Job: hold and seal one edge of a flat 4 mm panel in the top or floor of a dry cabinet.

- The panel lies in a groove 10 mm deep and 6.5 mm wide, against the groove's outer lip. This leaves a 2.5 mm gap on the inside.
- At the groove's mouth, the inner lip has a nib 0.5 mm high and 1.2 mm wide, which narrows the gap to 2.0 mm.
- The panel's edge is 501 mm long, centred in a 505 mm groove, and stops 2 mm short of the groove's floor.
- The seal goes in last, from inside, by hand roller. It must stay in by itself and be renewable.
- At the top, the panel's 12 N of weight hangs on the seals.
- Each edge of the panel slides up to 1.5 mm as it warms; -20 to 70 °C.
- Strips on the two adjoining edges butt against its exposed edge and are bonded to it airtight.
- 2,400 a year.

The gap is even along the whole edge, so a constant profile cut square from the coil does the job. EPDM stays elastic over this temperature range and lets the panel move.

The body is 2.4 mm thick, a free fit in the 2.5 mm gap once it has been rolled past the nib. Its nose thins to 1.4 mm over the last 2.5 mm to find the way in. The strip reaches 8 mm deep and so stays clear of the groove's floor.

The sealing is done at the mouth. There a bead 2.6 mm thick sits over the nib in a 2.0 mm gap, squeezed by 23%. The step behind the bead drops past the nib and locks the strip, yet it can still be pulled out for renewal, once the bonds at its two butts are cut.

At 501 mm it covers the panel's full edge and leaves 2 mm at each end of the groove.

The model, in build123d:

```python
"""Side seal."""

from build123d import *

WIDTH = 555
TUBE = 25
LIP = 10
DIE_R = 0.5
NIB, NIB_L = 0.5, 1.2  # on the inner lip
SHORT = WIDTH - 2 * TUBE
PANEL_ROOM = 2
SEAL_W, SEAL_T, SEAL_NOSE, SEAL_LEAD, SEAL_BEAD = 8, 2.4, 1.4, 2.5, 3.1  # it clicks behind the nib, which squeezes its bead by 23%
BOTH = (-1, 1)
X = Vector(1, 0, 0)
Z = Vector(0, 0, 1)
SEAL_SECTION = [(LIP - x, y, r) for x, y, r in (
    (SEAL_W, (SEAL_T - SEAL_NOSE) / 2, DIE_R), (SEAL_W - SEAL_LEAD, 0, 0), (NIB_L, 0, 0), (NIB_L, NIB, 0), (0, NIB, 0), (0, SEAL_BEAD, DIE_R),
    (NIB_L, SEAL_BEAD, DIE_R), (NIB_L, SEAL_T, 0), (SEAL_W - SEAL_LEAD, SEAL_T, 0), (SEAL_W, (SEAL_T + SEAL_NOSE) / 2, DIE_R))]
SEAL_SIDE = SHORT - 2 * PANEL_ROOM


def rounded(corners):
    with BuildSketch() as section:
        Polygon(*[c[:2] for c in corners], align=None)
        for x, y, radius in corners:
            if radius:
                fillet(section.vertices().sort_by_distance((x, y, 0))[0], radius)
    return section.sketch


section = SEAL_SECTION
length = SEAL_SIDE
mitred = False

with BuildPart() as piece:
    with BuildSketch():
        add(rounded(section))
    extrude(amount=length / 2, both=True)
    for end in BOTH * mitred:
        split(bisect_by=Plane(Z * end * length / 2, z_dir=X + Z * end), keep=Keep.BOTTOM)

result = piece.part
```
